Inside a robot's forearm a small motor drives a long 10 mm shaft with a bevel gear at its far end, and this piece couples the two, at up to 5,400 rpm and 2 N m in both directions. From the motor's flange, its 10 mm shaft runs from a shoulder at 6 mm to 24 mm with a 3 mm key, the driven shaft begins at 25 mm and has a 2.5 mm cross hole at 31.5 mm, and all this turns in a 28 mm bore that ends at 39 mm, with a plugged access hole at 15 mm. The driven shaft has to be shifted lengthwise by a little to set the bevel gear's play, and then locked through that hole; the yearly need is 1,000.

One joint has to slide and the other must not. On the driven shaft the sleeve is held by a 2.5 mm spring pin, which sees 2 / 0.010 = 200 N at each of its two shear planes. On the motor's shaft it slides along the key until the gear's play is right. An M4 set screw, 15 mm from the flange in line with the access hole, then locks it. The screw sits opposite the keyway, where the wall is a full 4 mm.

The sleeve is 31 mm long, from 7 to 38 mm, which keeps it 1 mm off the motor's shoulder and inside the bore. It grips 17 mm of one shaft and 13 mm of the other. At 18 mm outside there are still 2.6 mm over the keyway.

It is turned from C45 and reamed right through at 10 mm, so both shafts line up. The keyway is broached from end to end.

The part in FreeCAD (millimetres):

```python
"""A6 sleeve. Its axis is z; the motor's flange is at z = 326, and the motor's shaft points toward +z."""

import FreeCAD as App
import Part
from FreeCAD import Vector

X, Y, Z = Vector(1, 0, 0), Vector(0, 1, 0), Vector(0, 0, 1)

SHAFT_SHOULDER = 6
SHAFT = 10
KEY = (3, 3, 1.8)  # DIN 6885: width, height, depth in the shaft
SPRING_PIN, SET_SCREW = (2.5, 16), (4, 4)
FRONT_FACE = 330

start, end = FRONT_FACE - 4 + SHAFT_SHOULDER + 1, 364
outside, inside, edge = 18, 10, 0.3
A6_SET_SCREW_AT = Vector(-outside / 2, 0, 341)
A6_SLEEVE_PIN = 357.5


def spin(outline):
    """Revolves an outline of (radius, z) about z."""
    points = [Vector(r, 0, z) for r, z in outline]
    face = Part.Face(Part.makePolygon(points + points[:1]))
    return face.revolve(Vector(0, 0, 0), Z, 360)


def keyway_depth(shaft):
    _, high, sunk = KEY
    return shaft / 2 + high - sunk + 0.2


def keyway(shaft, start, end):
    """A hub's keyway, toward +x."""
    wide = KEY[0]
    return Part.makeBox(keyway_depth(shaft), wide, end - start, Vector(0, -wide / 2, start))


def pin_hole(z):
    """For a spring pin, along y."""
    diameter, length = SPRING_PIN
    return Part.makeCylinder(diameter / 2, 2 * length, Vector(0, -length, z), Y)


def set_screw_thread(point):
    """A thread through the wall, from outside toward +x."""
    size, through = SET_SCREW
    return Part.makeCylinder(size / 2, through + 2, point - X, X)


# every outer corner is chamfered
r_out, r_in = outside / 2, inside / 2
sleeve = spin([
    (r_out - edge, start), (r_out, start + edge),
    (r_out, end - edge), (r_out - edge, end),
    (r_in + edge, end), (r_in, end - edge),
    (r_in, start + edge), (r_in + edge, start),
])

sleeve = sleeve.cut(pin_hole(A6_SLEEVE_PIN))
sleeve = sleeve.cut(set_screw_thread(A6_SET_SCREW_AT))
sleeve = sleeve.cut(keyway(SHAFT, start, end))

result = sleeve.removeSplitter()
Part.show(result)
```
